We need the support that holds the base-rotation drive of a desktop robot arm on top of its two legs. Origin: the vertical drive axis, 119 mm below the leg tops.

- Legs: 8 mm thick, centred on y = ±43, each with M4 threads at x = ±19.
- Drive: its 80 mm flange rests on your top face, 6 to 10 mm above the legs. Below the flange is a pilot, 67.96 mm across and 3 long. The finished drive, with a 67 mm circuit board at its tail, goes in from above.
- Drive fixings: six M3 screws on a 74 mm circle, at 30° and every 60°, and a 3 mm dowel at 285°.
- A 3 mm setting pin comes down from the turntable at (0, 42.5).
- A cover leaves 58 mm of radius.

A push on the arm tilts the drive with 116 N m. Its brake passes 73 N m of torque. Dry indoor use; 150 a year.

The tilt sets the screw loads. On the drive's circle the worst M3 sees 4 x 116 / (6 x 0.074) = 1,045 N. At the legs, a push along x loads the 38 mm screw pitch: 116 / 0.038 = 3,050 N, or 1,530 N for each of two M4. An 8 mm plate of 6061 gives the M3 screws eight millimetres of thread, of which they use 4.5, so no nuts are needed under the drive.

I mill it from plate, because the seat, threads and dowel hole then come from one set-up and stay true to each other. The seat is bored to 68 mm right through: the board passes with 0.5 mm all round and the pilot has 0.04 mm of play.

Around the bore runs a 90 mm disc. Four rounded ears reach y = ±50 to cover the legs, and their corners stay within 55 mm of the axis, clear of the cover. The leg screws are countersunk. The dowel and setting-pin holes are reamed through.

The model, in CadQuery:

```python
"""J1 mount. The origin lies on the drive axis, 119 mm below the leg tops: the plate runs from z = 119 to 127."""

import math
import cadquery as cq

MASTER_PIN = 3
ROLL_MASTER = (0, 42.5)

BOARD, OUTPUT_FACE = 67, 33
SEAT = BOARD + 1  # in the link: the finished unit passes it, board first
GEAR_OUTSIDE, GEAR_SCREWS = 80, 12
GEAR_CIRCLE = GEAR_OUTSIDE - 6
HOUSING_FLANGE = 6.5
DOWEL = 3
PLATE = 8
PEDESTAL_HEIGHT = 161.5
BAND, BAND_WEB, GAP = 10, 6, 1
TURNTABLE_TOP = PEDESTAL_HEIGHT + GAP + BAND
J1_SEAT = TURNTABLE_TOP - BAND_WEB - OUTPUT_FACE
LEG_INSIDE, LEG_TOP = 39, J1_SEAT - HOUSING_FLANGE - PLATE
LEG_MIDDLE = LEG_INSIDE + PLATE / 2
JOINT_SCREW, LEG_SCREW = 3, 4
CLEARANCE = {4: 4.5}


def polar(radius, angle):
    return radius * math.cos(math.radians(angle)), radius * math.sin(math.radians(angle))


# The outline runs round the middle and the four ears as a belt does.
MIDDLE_RADIUS, EAR_RADIUS = 45, 8
EAR_X, EAR_Y = 21, LEG_MIDDLE - 1
tangent = math.degrees(math.atan2(EAR_Y, EAR_X) - math.acos((MIDDLE_RADIUS - EAR_RADIUS) / math.hypot(EAR_X, EAR_Y)))


def on_ear(side, angle):
    x, y = polar(EAR_RADIUS, angle)
    return EAR_X + x, side * (EAR_Y + y)


mount = (
    cq.Workplane("XY", origin=(0, 0, LEG_TOP))
    .moveTo(0, -EAR_Y - EAR_RADIUS)
    .lineTo(EAR_X, -EAR_Y - EAR_RADIUS)
    .threePointArc(on_ear(-1, (90 + tangent) / 2), on_ear(-1, tangent))
    .lineTo(*polar(MIDDLE_RADIUS, -tangent))
    .threePointArc((MIDDLE_RADIUS, 0), polar(MIDDLE_RADIUS, tangent))
    .lineTo(*on_ear(1, tangent))
    .threePointArc(on_ear(1, (90 + tangent) / 2), (EAR_X, EAR_Y + EAR_RADIUS))
    .lineTo(0, EAR_Y + EAR_RADIUS)
    .mirrorY()
    .extrude(PLATE)
)

# A bore for a pilot, with its lead-in.
mount = (
    mount.faces(">Z").workplane(origin=(0, 0, LEG_TOP + PLATE))
    .cskHole(SEAT, SEAT + 1, 90)
)

# joint screws
# Every second hole of the reducer: these screws go on into the link.
mount = (
    mount.faces(">Z").workplane(origin=(0, 0, LEG_TOP + PLATE))
    .polarArray(GEAR_CIRCLE / 2, 360 / GEAR_SCREWS, 360, GEAR_SCREWS // 2)
    .hole(JOINT_SCREW)
)

# joint dowel
mount = (
    mount.faces(">Z").workplane(origin=(0, 0, LEG_TOP + PLATE))
    .pushPoints([polar(GEAR_CIRCLE / 2, 270 + 180 / GEAR_SCREWS)])
    .hole(DOWEL)
)

# mastering
mount = (
    mount.faces(">Z").workplane(origin=(0, 0, LEG_TOP + PLATE))
    .pushPoints([ROLL_MASTER])
    .hole(MASTER_PIN)
)

# leg screws
mount = (
    mount.faces(">Z").workplane(origin=(0, 0, LEG_TOP + PLATE))
    .rarray(38, 2 * LEG_MIDDLE, 2, 2)
    .cskHole(CLEARANCE[LEG_SCREW], 2.24 * LEG_SCREW, 90)
)

result = mount
```
